This part closes the front of a robot's battery tunnel and holds a depth camera and the charging contacts. Heights are from the floor, y from the centreline, x rearward from the plane on which both units mount.

The tunnel is 185 wide inside, its floor's upper face at 52.3. Wings on both sides have their upper face at 157. Fixing points: M5 in the wings at x 18, y ±108; holes for M5 in the tunnel's floor at x 15, y ±45, screwed from below.

Camera: height 132, M3 at y ±22.5, cable at the back. Contacts: height 84, M4 at y ±45, with a 24 × 12 boss behind. The front fender stands on this part at height 158.9 and is screwed down from above, into two M4 threads at x 17, y ±55.

When docking, the drives are held to rated torque and push on the contacts with 310 N. Dry halls; 500 a year.

The 310 N at height 84 settle the shape. Hung from the wings alone, a 170 wide plate of 1.9 mm would carry 310 × 74 N·mm at its upper bend, or 224 MPa, and DX51D may yield well below that. A second foot on the tunnel's floor makes it a beam held at both ends. At the contacts' window the stress is then about 96 MPa.

Galvanised sheet needs no paint. The laser cuts the outline, and two bends in the same direction make the upper flange and the foot. The flange widens to 236 to reach the wings' screws; the web stays at 170 to enter the tunnel.

Windows of 22 × 18 and 44 × 18 pass the camera's cable and the contacts' boss. Clinch nuts in flange and foot give the fender's and the floor's screws their threads, which 1.9 mm of sheet can't.

The part in FreeCAD (millimetres):

```python
"""Front plate. A bulkhead in the tunnel's mouth, bolted to both wings and to the tunnel's floor; it carries camera and dock contacts.

z = 0 is the wings' upper face, 157 above the floor."""

import FreeCAD as App
import Part
from FreeCAD import Vector
from math import sqrt

X = Vector(1, 0, 0)
Z = Vector(0, 0, 1)
SIDES = (-1, 1)
CLEARANCE = 50
CORNER_X = 376
PLATE = 2.28
SHEET = 1.9
BEND_R = 2.5
CLINCH_HOLE = {4: 5.4, 5: 6.4}
WING_Z = 157
BRIDGE_FOOT = 118
FRONT_X, FRONT_SCREWS = -410, [(-392, s * 108) for s in SIDES]
APRON_W, APRON_FOOT, APRON_SCREWS = 170, 26, [(FRONT_X + 15, s * 45) for s in SIDES]
FENDER_R = 62
FENDER_X = CORNER_X + FENDER_R
BOSS_SCREW = 45
BOSS_YS = (-55, 55)
CAMERA_Z, CAMERA_SCREW, DOCK_Z, DOCK_SCREW = 132, 22.5, 84, 45


def span(size, middle=0):
    return (middle - size / 2, middle + size / 2)


def block(xs, ys, zs, r, axis=Z):
    """A box with its edges along the axis rounded."""
    low = Vector(xs[0], ys[0], zs[0])
    box = Part.makeBox(xs[1] - xs[0], ys[1] - ys[0], zs[1] - zs[0], low)
    edges = [e for e in box.Edges if abs(e.tangentAt(e.FirstParameter).dot(axis)) > 0.99]
    return box.makeFillet(r, edges)


def bore(d, at, way=Z):
    return Part.makeCylinder(d / 2, SHEET, at, way)


def folded(top, bottom, foot, width):
    """A sheet bent square at the top and at the foot of its upright web."""
    outer = BEND_R + SHEET

    def at(x, z):
        return Vector(x, -width / 2, z)

    def line(a, b):
        return Part.makeLine(at(*a), at(*b))

    def bend(a, b, z, r, side):
        middle = at(outer - r / sqrt(2), z + side * r / sqrt(2))
        return Part.Arc(at(*a), middle, at(*b)).toShape()

    upper, lower = SHEET - outer, bottom + outer  # heights of the bends' centres
    section = Part.Wire([
        line((top, SHEET), (outer, SHEET)),
        bend((outer, SHEET), (0, upper), upper, outer, 1),
        line((0, upper), (0, lower)),
        bend((0, lower), (outer, bottom), lower, outer, -1),
        line((outer, bottom), (foot, bottom)),
        line((foot, bottom), (foot, bottom + SHEET)),
        line((foot, bottom + SHEET), (outer, bottom + SHEET)),
        bend((outer, bottom + SHEET), (SHEET, lower), lower, BEND_R, -1),
        line((SHEET, lower), (SHEET, upper)),
        bend((SHEET, upper), (outer, 0), upper, BEND_R, 1),
        line((outer, 0), (top, 0)),
        line((top, 0), (top, SHEET)),
    ])
    return Part.Face(section).extrude(Vector(0, width, 0))


FRONT_BOSSES = [(BOSS_SCREW - FENDER_X, y) for y in BOSS_YS]
APRON_Z = CLEARANCE + PLATE - WING_Z
FRONT_PLATE_HOLES = [*[bore(CLINCH_HOLE[4], Vector(x - FRONT_X, y, 0)) for x, y in FRONT_BOSSES],
                     *[bore(CLINCH_HOLE[5], Vector(x - FRONT_X, y, APRON_Z)) for x, y in APRON_SCREWS]]

plate = folded(20, APRON_Z, APRON_FOOT, APRON_W)
bridge = block((SHEET + BEND_R, 32), span(2 * BRIDGE_FOOT), (0, SHEET), 4)
plate = plate.fuse(bridge).removeSplitter()

cuts = []
for z, half, d, window in ((CAMERA_Z, CAMERA_SCREW, 3.4, 22), (DOCK_Z, DOCK_SCREW, 4.5, 44)):
    cuts.append(block((0, SHEET), span(window), span(18, z - WING_Z), 5, X))
    for s in SIDES:
        cuts.append(bore(d, Vector(0, s * half, z - WING_Z), X))
cuts += [bore(6, Vector(x - FRONT_X, y, 0)) for x, y in FRONT_SCREWS] + FRONT_PLATE_HOLES

result = plate.cut(cuts)
Part.show(result)
```
